This is the left wall of a quadcopter's nose, and it holds one side of the camera. Datum: x left from the centreline, y aft from the aircraft's centre, z up from the ground.

It stands between plates at z 19 and 49, on 5 mm posts at (12.3, -79) and (17.5, -31.5). Other parts own the front post above z 43.5 and the rear one above z 44.6. The next cover starts at about (23, -31).

The camera's side is at x 9.5. Its M2 pivot is at y -68.5, z 36.5. A second M2 hole sits 3 mm behind and 6 mm below when level. Tilt runs from 0 to 35° up and must lock; the washers are 5 mm. An arm 14 mm wide and 6 mm high draws out at 45° from the centre, resting on the lower plate. The electronics behind need air. Nose knocks are routine. 10,000 a year.

Nose knocks want a tough shell, so I mould it in PA6 with a 2 mm wall, which thins to 1.7 mm where it slants. It runs straight at x 13 past the camera, then slants out from y -47 to meet the next cover. The slanted part faces the oncoming air, and a D-shaped intake there, 10.4 by 11 mm in side view, feeds the electronics.

A raised pad reaches in to the camera's side. With the washers sunk 0.8 mm, 2.7 mm of nylon is clamped under each screw. The pivot has a plain 2.4 mm hole. The second screw runs in an arc slot of 6.7 mm radius, which locks the angle by friction and whose ends stop the tilt.

A collar takes the foot of the front post, and an eye 4.5 mm tall, ending at z 44.4, takes the rear one. The wall is cut away for the arm with 0.2 mm each side. Sill and band are hollow toward the plates, to keep the walls even.

The model, in CadQuery:

```python
"""Left cheek."""

import math
import cadquery as cq

DOWN = (0, 0, -1)
DIAGONAL = math.sqrt(0.5)
GAP = 0.2
PLAY = 0.3
M2_CORED = 2.4
DRAFT = 1
MOTOR_XY = 82
MOTOR_R = MOTOR_XY / DIAGONAL
BOTTOM_T = 3
ARM_T = 6
POST_D = 5
POST_L = 30
BOTTOM_Z = 16
ARM_Z = BOTTOM_Z + BOTTOM_T
TOP_Z = ARM_Z + POST_L
FRONT_POST = (12.3, -79)
MID_POST = (17.5, 31.5)
EYE_D, EYE_BORE = 7.6, POST_D + PLAY
ARM_ROOT_W = 14
M2_WASHER_D = 5
COVER_X = 26
COVER_EAR_Y = MID_POST[1] + EYE_D / 2
EYE_TOP, BAND_Z = 44.4, 45.5  # the eye ends under the next cover
CAMERA_W = 19
CAMERA_Y = -68.5
CAMERA_Z = 36.5
TILT_RANGE = (0, 35)
LOCK_SCREW = (3, -6)  # behind and below the pivot
CHEEK_X, CHEEK_KNEE_Y, CHEEK_END, CHEEK_T, CHEEK_SEAT = 13, -47, (22.9, -31.2), 2, 0.8
COLLAR_D, COLLAR_TOP, EYE_H = 8.6, 29.5, 4.5
SILL = [(16.5, -78, 0), (19.5, -72, 6), (19.5, -42, 14), (24.5, -33, 0)]
SILL_T, SILL_CHAMFER, KNEE_BLEND, CHIN = 3.5, 1.5, 14, (-77.5, 2.5, 23, 26.5)
BAND, BAND_BLEND = [(16.2, -74.6), (20.6, -COVER_EAR_Y - PLAY)], 4
INTAKE_Z, INTAKE_H, INTAKE_Y = 34, 11, (-46.2, -35.8)
CAMERA_PAD = [(-74.5, 26.5, 2), (-61.5, 26.5, 2), (-61.5, 41, 3), (-74.5, 41, 2)]  # y, z
HOOD_COLLAR_Z = 43.5


def outline(corners):
    """A face through corners (x, y, radius)."""
    face = cq.Sketch().polygon([c[:2] for c in corners + corners[:1]])
    for x, y, *radius in corners:
        if radius and radius[0]:
            corner = cq.selectors.NearestToPointSelector((x, y, 0))
            face = face.reset().vertices(corner).fillet(radius[0])
    return face.reset()


def about_x(half):
    return half + [(x, -y, *rest) for x, y, *rest in reversed(half)]


def at_height(z):
    return cq.Workplane("XY", origin=(0, 0, z))


def lean(height):
    """How far the draft moves a wall over this height."""
    return abs(height) * math.tan(math.radians(DRAFT))


def inset(corners, by):
    """The corners of an outline whose sides have moved in by so much; the radii follow."""
    points, moved = [cq.Vector(*c[:2]) for c in corners], []
    sense = math.copysign(1, sum(a.cross(b).z for a, b in zip(points, points[1:] + points[:1])))
    for before, here, after, corner in zip(points[-1:] + points, points, points[1:] + points[:1], corners):
        a, b = (cq.Vector(0, 0, sense).cross(side.normalized()) for side in (here - before, after - here))
        place, radius = here + (a + b) * (by / (1 + a.dot(b))), sum(corner[2:])
        moved.append((place.x, place.y, radius and radius - by * math.copysign(1, sense * a.cross(b).z)))
    return moved


def drafted(corners, x, height, narrowing=1):
    """A prism on the YZ plane at x, whose sides lean in by the draft (or out, if narrowing is negative)."""
    end = outline(inset(corners, narrowing * lean(height))).moved(cq.Location((0, 0, height)))
    return cq.Workplane("YZ", origin=(x, 0, 0)).placeSketch(outline(corners), end).loft(ruled=True)


def above_slope(z):
    """All that lies above a gently sloping top, which passes the cheek's skin at z."""
    slope = cq.Plane((CHEEK_X, 0, z), (0, 1, 0), (lean(2), 0, 1))
    return cq.Workplane(slope).box(200, 200, POST_L, centered=(True, True, False))


def lock_screw_at(tilt, outward=0.0):
    """Where the camera's lower screw stands, as (y, z), or a point so far outward from it."""
    behind, above = LOCK_SCREW
    c, s = math.cos(math.radians(tilt)), math.sin(math.radians(tilt))
    k = 1 + outward / math.hypot(*LOCK_SCREW)
    return (CAMERA_Y + k * (behind * c + above * s), CAMERA_Z + k * (above * c - behind * s))


def arm_room(sign):
    """What a wall leaves free for the left arm at the nose (-1) or at the tail (1): its root draws out through it."""
    return (
        at_height(ARM_Z)
        .box(MOTOR_R, ARM_ROOT_W + 2 * GAP, ARM_T + GAP, centered=(False, True, False))
        .rotate((0, 0, 0), (0, 0, 1), 45 * sign)
    )


def cheek_wall(inward, front):
    """The line of the left cheek's wall in plan, so far inside its skin, from front to the next cover."""
    (x, y), slant = CHEEK_END, (CHEEK_END[0] - CHEEK_X) / (CHEEK_END[1] - CHEEK_KNEE_Y)
    past = inward / (1 + slant)
    return [(CHEEK_X - inward, front), (CHEEK_X - inward, CHEEK_KNEE_Y, KNEE_BLEND), (x - past, y + past)]


def under_band(rise=0.0):
    """What comes off under the band, which slopes back into the cheek's wall."""
    way = (cq.Vector(*BAND[1]) - cq.Vector(*BAND[0])).normalized()
    across = cq.Plane((*BAND[0], BAND_Z + rise), (way.y, -way.x, 0), (-way.x, -way.y, 0))
    return (
        cq.Workplane(across)
        .polyline([(2, 1), (-4 * BAND_BLEND, -2 * BAND_BLEND), (-4 * BAND_BLEND, -POST_L), (2, -POST_L)])
        .close()
        .extrude(60, both=True)
    )


def cheek_hollows(past):
    """The insides of the left cheek's sill and band; each is open toward its plate, and runs so far past it"""
    inner, wall = CHEEK_X - 2 * CHEEK_T, CHEEK_T + 0.4
    (x0, y0), (x1, y1) = BAND
    sill = (
        at_height(ARM_Z - past)
        .placeSketch(outline([
            (inner, SILL[1][1] - 2),
            (SILL[1][0] - wall, SILL[1][1] + 1, 1),
            (SILL[2][0] - wall, SILL[2][1] + 1, 1),
            (inner, SILL[2][1] + 3),
        ]))
        .extrude(past + SILL_T)
        .cut(above_slope(ARM_Z + SILL_T - CHEEK_T))
    )
    band = (
        at_height(BAND_Z - BAND_BLEND)
        .placeSketch(outline([
            (inner, y0 + CHEEK_T - 1),
            (x0 - CHEEK_T, y0 + CHEEK_T, 1),
            (x1 - wall, y1 - CHEEK_T, 1),
            (inner, y1 - 1),
        ]))
        .extrude(TOP_Z + past - BAND_Z + BAND_BLEND)
        .cut(under_band(CHEEK_T))
    )
    return sill.union(band)


def camera_screw_ways():
    """The camera's pivot, and the slot whose ends limit its tilt, with the seats of their washers."""
    play = math.degrees((M2_CORED - 2) / 2 / math.hypot(*LOCK_SCREW))
    first, middle, last = TILT_RANGE[0] + play, sum(TILT_RANGE) / 2, TILT_RANGE[1] - play
    ways = cq.Workplane("YZ")
    for width, depth in ((M2_CORED, CHEEK_X - CAMERA_W / 2), (M2_WASHER_D + 2 * GAP, CHEEK_SEAT)):
        r = width / 2
        way = (
            cq.Workplane("YZ", origin=(CHEEK_X, 0, 0))
            .moveTo(*lock_screw_at(first, -r))
            .threePointArc(lock_screw_at(middle, -r), lock_screw_at(last, -r))
            .tangentArcPoint(lock_screw_at(last, r), relative=False)
            .threePointArc(lock_screw_at(middle, r), lock_screw_at(first, r))
            .tangentArcPoint(lock_screw_at(first, -r), relative=False)
            .close()
            .moveTo(CAMERA_Y, CAMERA_Z)
            .circle(r)
            .extrude(-depth)
        )
        ways = ways.add(way)
    return ways.combine()


def middle_eye(sign):
    """The lug on the rear post. MID_POST holds its y as positive; sign -1 puts the lug at the nose."""
    (x, y), r = MID_POST, EYE_D / 2
    end = cheek_wall(CHEEK_T, 0)[-1]
    web = [
        (x, sign * (y + r)),
        (x + 1.8, sign * (y + r + 0.1)),
        *[(end[0] + k, sign * (k - end[1])) for k in (0.6, 0)],
        (x + 0.6 * r, sign * (y - 0.8 * r)),
    ]
    lug = at_height(EYE_TOP).moveTo(x, sign * y).circle(r).extrude(-EYE_H)
    return lug.union(at_height(EYE_TOP).polyline(web).close().extrude(-EYE_H))


def post_bore(mouth, height, way=(0, 0, 1)):
    """Drafted from its mouth."""
    return cq.Solid.makeCone(
        EYE_BORE / 2 + lean(height) / 2,
        EYE_BORE / 2 - lean(height) / 8,
        height,
        cq.Vector(*mouth),
        cq.Vector(*way),
    )


def make_left_cheek():
    post, mid, front = FRONT_POST, (MID_POST[0], -MID_POST[1]), FRONT_POST[1] + EYE_BORE / 2 + 0.5
    cheek = (
        at_height(ARM_Z)
        .placeSketch(outline([(0, front), *cheek_wall(0, front), cheek_wall(CHEEK_T, front)[-1], (0, CHEEK_END[1])]))
        .extrude(POST_L)
    )

    # Bevelled sill, and the band under the top plate
    sill = (
        at_height(ARM_Z)
        .placeSketch(outline([(CHEEK_X - 1, post[1]), *SILL, CHEEK_END, (CHEEK_X - 1, CHEEK_KNEE_Y)]))
        .extrude(SILL_T + 1)
        .cut(above_slope(ARM_Z + SILL_T))
        .faces(">Z")
        .edges()
        .filter(lambda e: e.BoundingBox().xmin > SILL[0][0] - 0.1 and e.Center().y < SILL[-1][1])
        .chamfer(SILL_CHAMFER)
    )
    band = (
        at_height(BAND_Z - BAND_BLEND)
        .placeSketch(outline([(CHEEK_X - 1, BAND[0][1]), *BAND, (CHEEK_X - 1, BAND[1][1])]))
        .extrude(TOP_Z - BAND_Z + BAND_BLEND)
        .cut(under_band())
    )
    inside = (
        at_height(ARM_Z)
        .placeSketch(outline([(-1, front - 1), *cheek_wall(CHEEK_T, front - 1), (-1, CHEEK_END[1] + 5)]))
        .extrude(POST_L)
    )
    cheek = cheek.union(sill).union(band).cut(inside).cut(cheek_hollows(1))

    # It steps down under the next cover, and back behind the part that owns the top of the front post
    for y, z in ((BAND[1][1], EYE_TOP), (BAND[0][1] - EYE_D, HOOD_COLLAR_Z - GAP)):
        step = cq.Workplane(origin=(0, y, z)).box(2 * COVER_X, EYE_D, POST_L, centered=(True, False, False))
        cheek = cheek.cut(step)

    # D-shaped air intake in the slanted wall
    intake = (
        cq.Workplane("YZ", origin=(0, 0, INTAKE_Z))
        .placeSketch(outline(about_x([
            (INTAKE_Y[0], INTAKE_H / 2, 0.5),
            (INTAKE_Y[1], INTAKE_H / 2, INTAKE_H / 2 - 0.5),
        ])))
        .extrude(COVER_X)
    )
    cheek = cheek.cut(intake)

    # Collar on the front post, half the chin bar (the right wall has the other half), the camera's pad, and the eye on the rear post
    collar = (
        at_height(ARM_Z)
        .moveTo(*post)
        .circle(COLLAR_D / 2)
        .extrude(COLLAR_TOP - ARM_Z)
        .faces(">Z")
        .edges()
        .chamfer(0.5)
    )
    y, thick, low, high = CHIN
    bar = [(y + s * thick / 2, z) for s, z in ((-1, low), (1, low), (1, high), (-1, high))]
    return (
        cheek.union(collar)
        .union(drafted(bar, post[0] - 2, GAP + 2 - post[0]))
        .union(drafted(CAMERA_PAD, CHEEK_X - CHEEK_T, CAMERA_W / 2 - CHEEK_X + CHEEK_T, 20))
        .union(middle_eye(-1))
        .cut(post_bore((*post, ARM_Z), COLLAR_TOP - ARM_Z))
        .cut(post_bore((*mid, EYE_TOP), EYE_H, DOWN))
        .cut(arm_room(-1))
        .cut(camera_screw_ways())
    )


result = make_left_cheek()
```
